Inner half of a drone arm's folding joint, right-hand side. x runs outward from the plane where the halves meet; the 6 x 30 mm hinge pin lies parallel to z at y = 17.

- Frame: a square tube, 38.3 mm bore, mouth at x = -28. Seen from outboard it is turned 17° clockwise from y and z. M4 screws enter through its top and bottom, 14 and 32 mm inside the mouth, ±14 across.
- Outer half: a 13.8 mm tongue turns on the pin through 113°, toward +y. Springs and washers, 12.5 mm across, need 2.35 mm on each side.
- A locking nut, M54 x 1.5, starts at x = -27.5; its bore is 51.1 mm beyond x = -10.
- A 20.8 x 9.8 mm plug and its leads pass through the middle.
- Open, it carries 221 N of lift from 555 mm outboard, so 122 N m. Spray drift. 800 a year.

Thread, knuckle and lead passage share one axis, so the piece starts on the lathe. The knuckle is 51 mm, 0.1 under the nut's bore, so that the nut can splint the joint. M54 x 1.5 is cut from x = -28 to -17. The passage is 27 mm, wide enough for the plug, which is 21.8 mm across its rounded corners, with flared mouths that spare the leads.

Milling then makes a 38 mm square spigot, 38 mm long and turned by the 17°. Eight M4 threads, 8 mm deep, sit at ±14, where they stop short of the passage. At the outer screws the bending has grown to 132 N m, which stresses the drilled spigot to about 22 MPa.

The fork is 18.5 mm wide: tongue plus 2.35 mm a side. Lugs of 6.5 mm radius surround the pin, whose bore is 5.98 mm for a press fit. I choose 6061-T6 because 7075-T6 can crack round a pressed pin in the wet. It is anodised.

The model, in FreeCAD:

```python
"""Right fold root."""

import math
import FreeCAD as App
import Part
from FreeCAD import Vector


def sin(a):
    return math.sin(math.radians(a))


def cos(a):
    return math.cos(math.radians(a))


CORNERS = {"front left": (1, -1), "front right": (-1, -1), "rear left": (1, 1), "rear right": (-1, 1)}
FOLD = 555
FOLD_ROLL = 17  # the pins lean, so that a front arm folds down, and the rear one up over it and past centre onto its stop
STUB_FROM = 583
PIN_Y, PIN_D, PIN_LENGTH, PIN_SPOT = 17, 6, 30, 6.35
KNUCKLE_D = 51
PASSAGE_D = 27
FLARE = 3
LOCK_D = 54
LOCK_FROM = FOLD - STUB_FROM
LOCK_TO = -17
SPIGOT, SPIGOT_LENGTH, SPIGOT_SCREWS, SPIGOT_SCREW_Y = 38, 38, (14, 32), 14  # inside the stub
LUG_R = 6.5
LUG_BLEND = 5
LUG_RUN_OUT = 75
FORK = 18.5
FORK_FLOOR = -16.8
X = Vector(1, 0, 0)
Z = Vector(0, 0, 1)


def rod(at, way, d, length):
    return Part.makeCylinder(d / 2, length, at, way)


def brick(x0, x1, y0, y1, z0, z1):
    return Part.makeBox(x1 - x0, y1 - y0, z1 - z0, Vector(x0, y0, z0))


def turned(profile, axis=Z):
    """A body of revolution from (diameter, place along the axis)."""
    points = [Vector(d / 2, 0, h) if axis == Z else Vector(h, 0, d / 2) for d, h in profile]
    return Part.Face(Part.makePolygon(points + points[:1])).revolve(Vector(0, 0, 0), axis, 360)


PITCH = {3: 0.5, 4: 0.7, 5: 0.8, 6: 1, 8: 1.25}


def tapped(at, along, m, depth):
    """A thread of that depth in a hole drilled two and a half pitches deeper."""
    d = round(m - PITCH[m] + 0.01, 1)
    drilled = depth + 2.5 * PITCH[m]
    bore = turned([(0, 0), (m, 0), (m, depth), (d, depth), (d, drilled), (0, drilled + 0.3 * d)])
    return bore.transformed(App.Placement(at, App.Rotation(Z, along)).toMatrix())


ROLLS = [-sx * FOLD_ROLL for sx, sy in CORNERS.values()]


def knuckle_waste(r, blend, way, leave, bulge):
    """What is milled away beside a seat: way is the side of the seat that is cleared. The outline passes round the pin at radius r, and leaves it at an angle."""
    foot = Vector(0, PIN_Y - math.sqrt((r + blend) ** 2 - blend ** 2), 0)
    touch = Vector(bulge * blend * r / (r + blend), PIN_Y + (foot.y - PIN_Y) * r / (r + blend), 0)
    last = Vector(bulge * r * cos(leave), PIN_Y + r * sin(leave), 0)
    run = (KNUCKLE_D / 2 + 0.3 - last.y) / cos(leave)
    end = Vector(last.x - bulge * run * sin(leave), KNUCKLE_D / 2 + 0.3, 0)
    centre = Vector(bulge * blend, foot.y, 0)
    middle = (foot - centre) + (touch - centre)
    middle = centre + middle * (blend / middle.Length)
    edges = [
        Part.LineSegment(Vector(0, -40, 0), foot).toShape(),
        Part.Arc(foot, middle, touch).toShape(),
        Part.Arc(touch, Vector(bulge * r, PIN_Y, 0), last).toShape(),
    ]
    edges += Part.makePolygon([last, end, Vector(end.x, 40, 0), Vector(way * 30, 40, 0), Vector(way * 30, -40, 0), Vector(0, -40, 0)]).Edges
    return Part.Face(Part.Wire(edges))


def fork_waste():
    return knuckle_waste(LUG_R, LUG_BLEND, 1, LUG_RUN_OUT, 1)


SPIGOT_END = LOCK_FROM - SPIGOT_LENGTH
ROOT_SPIGOT = [(KNUCKLE_D - 4, SPIGOT_END), (KNUCKLE_D, SPIGOT_END + 2), (KNUCKLE_D, LOCK_FROM), (LOCK_D - 2, LOCK_FROM), (LOCK_D, LOCK_FROM + 1)]
ROOT_KNUCKLE = [(LOCK_D, LOCK_TO - 1), (LOCK_D - 2, LOCK_TO), (KNUCKLE_D, LOCK_TO), (KNUCKLE_D, LUG_R + 0.5)]
ROOT_MOUTHS = [(PASSAGE_D + 2, SPIGOT_END), (PASSAGE_D, SPIGOT_END + FLARE)], [(PASSAGE_D + 2, LUG_R + 0.5), (PASSAGE_D + 2, 0), (PASSAGE_D, -FLARE)]


def root_holes(roll):
    square = lambda *v: App.Rotation(X, -roll).multVec(Vector(*v))
    return [tapped(square(LOCK_FROM - x, y, up * SPIGOT / 2), square(0, 0, -up), 4, 8) for up in (1, -1) for x in SPIGOT_SCREWS for y in (-SPIGOT_SCREW_Y, SPIGOT_SCREW_Y)]


def spigot_waste(roll):
    half = SPIGOT / 2
    square = brick(SPIGOT_END, LOCK_FROM, -half, half, -half, half).rotated(Vector(0, 0, 0), X, -roll)
    return rod(Vector(SPIGOT_END, 0, 0), X, 2 * LOCK_D, SPIGOT_LENGTH).cut(square)


roll = ROLLS[1]

root = turned([*ROOT_MOUTHS[0][::-1], *ROOT_SPIGOT, *ROOT_KNUCKLE, *ROOT_MOUTHS[1]], X)
root = root.cut(spigot_waste(roll))
root = root.cut(fork_waste().translated(Vector(0, 0, -LOCK_D)).extrude(Vector(0, 0, 2 * LOCK_D)))
root = root.cut(brick(FORK_FLOOR, 10, 0, LOCK_D, -FORK / 2, FORK / 2))
root = root.cut(rod(Vector(0, PIN_Y, -LOCK_D / 2), Z, PIN_D - 0.02, LOCK_D))  # press fit of the pin
for up in (1, -1):
    root = root.cut(rod(Vector(0, PIN_Y, up * PIN_LENGTH / 2), Z * up, PIN_SPOT, 15))
for bore in root_holes(roll):
    root = root.cut(bore)

result = root.removeSplitter()
Part.show(result)
```
